Needed: 600 a year of the bracket that hangs a fighting robot's leg from its hip motor, two to a robot. The motor swings the leg sideways, from 10 degrees inward to 80 outward.

Datum: the motor's axis, which runs fore and aft; y points outward, z up.

- Motor discs on both ends, faces 39.2 mm apart: 20 mm across, M2 threads on a 14 mm circle, centre screw head 7.97 mm wide and 1.6 mm proud.
- The motor's case is 34 mm long between the discs. Its lower end is 24 mm wide, reaches 12 mm below the axis and has 3 mm corner radii.
- The leg's top plate lies flat at z = -18.5. Four countersunk M2 screws come up through it at x = ±10, y = -3 and 17.
- Stall torque 2.45 N m; robot weight 19 N.

Both discs should carry the leg, so the bracket is a U with an ear on each. It is folded from 2 mm 5052-H32 sheet, and the two 8 mm eyes are reamed in line after folding so that they fit the centre screws' heads.

The web must pass under the motor's lower end. That end's corners sweep a radius of 9 x 1.414 + 3 = 15.7 mm. The web's upper face lies 16.5 mm below the axis, 0.8 mm clear.

The leg's screws are centred 7 mm outside the axis. The web therefore runs from y = -10 to 24, and the ears lean outward with it. Its four holes are tapped, so no nuts are needed under the motor. At stall the screws on one side pull 2.45 N m / 20 mm = 122 N, or 61 N each.

A 12 mm hole in the web's middle saves a little weight.

The model, in build123d:

```python
"""Hip yoke."""

from math import acos, atan2, cos, hypot, pi, sin
from build123d import *

T = 2
M2 = 2
M2_FITTED = 2.15
M2_CLEAR = 2.4
SERVO_D = 34
CASE = SERVO_D / 2
DISC_D = 20
DISC_UP = 2.6
DISC_PCD = 14
DISC_EYE = 8
FORK = CASE + DISC_UP  # half the width over both discs; a fork's legs spring over their chamfers
EAR_R = DISC_D / 2
HIP_OUT = 7
HIP_WEB = 16.5
EAR_OUT = 24
HIP_BOLTS = [(x, y) for x in (-10, 10) for y in (-10, 10)]
X = Vector(1, 0, 0)
Z = Vector(0, 0, 1)


def wrap(*discs):
    """The outline of a band drawn anticlockwise round discs (x, y, r): r = 0 is a corner, r < 0 a hollow."""
    spans = []
    for (x0, y0, r0), (x1, y1, r1) in zip(discs, discs[1:] + discs[:1]):
        spans.append(atan2(y1 - y0, x1 - x0) - acos((r0 - r1) / hypot(x1 - x0, y1 - y0)))
    edges = []
    for k, (x, y, r) in enumerate(discs):
        before, after, (x1, y1, r1) = spans[k - 1], spans[k], discs[(k + 1) % len(discs)]
        turn = (after - before) % (2 * pi) - (2 * pi if r < 0 else 0)
        arc = [Vector(x + r * cos(before + f * turn), y + r * sin(before + f * turn)) for f in (0, 0.5, 1)]
        if r:
            edges.append(Edge.make_three_point_arc(*arc))
        edges.append(Edge.make_line(arc[2], (x1 + r1 * cos(after), y1 + r1 * sin(after))))
    return Face(Wire(edges))


def fold(start, end, u, v, t=T):
    """A right-angle fold about the line start-end, from direction u round to direction v."""
    a, b = Vector(start), Vector(end)
    section = Face(Wire.make_polygon([a + u * t, b + u * t, b + u * 2 * t, a + u * 2 * t]))
    return Solid.revolve(section, 90, Axis(a, u.cross(v)))


def disc_holes(x=0, y=0):
    """What mates with a servo disc: a reamed eye for its pilot, and eight M2 holes on a 14 circle, of which one is drilled close, in one jig with the eye, and clocks the bracket."""
    with BuildSketch() as holes:
        with Locations((x, y)):
            Circle(DISC_EYE / 2)
            with PolarLocations(DISC_PCD / 2, 1, start_angle=45):
                Circle(M2_FITTED / 2)
            with PolarLocations(DISC_PCD / 2, 7, start_angle=90, angular_range=315):
                Circle(M2_CLEAR / 2)
    return holes.sketch


flat, rise = FORK - T, T - HIP_WEB
with BuildPart() as yoke:
    with BuildSketch(Plane.YZ.offset(FORK)):
        add(wrap((-EAR_R, rise, 0), (EAR_OUT, rise, 0), (EAR_OUT - 8, -7.5, 6), (0, 0, EAR_R)))
        add(disc_holes(), mode=Mode.SUBTRACT)
        with Locations((EAR_OUT - 10, -9)):
            Circle(M2_CLEAR / 2, mode=Mode.SUBTRACT)
    extrude(amount=T)
    add(fold((flat, -EAR_R, rise), (flat, EAR_OUT, rise), X, -Z))
    mirror(about=Plane.YZ)
    with BuildSketch(Plane.XY.offset(-HIP_WEB - T)):
        with Locations((0, HIP_OUT)):
            Rectangle(2 * flat, EAR_OUT + EAR_R)
            Circle(6, mode=Mode.SUBTRACT)
            with Locations(*HIP_BOLTS):
                Circle(M2 / 2, mode=Mode.SUBTRACT)
    extrude(amount=T)

result = yoke.part
```
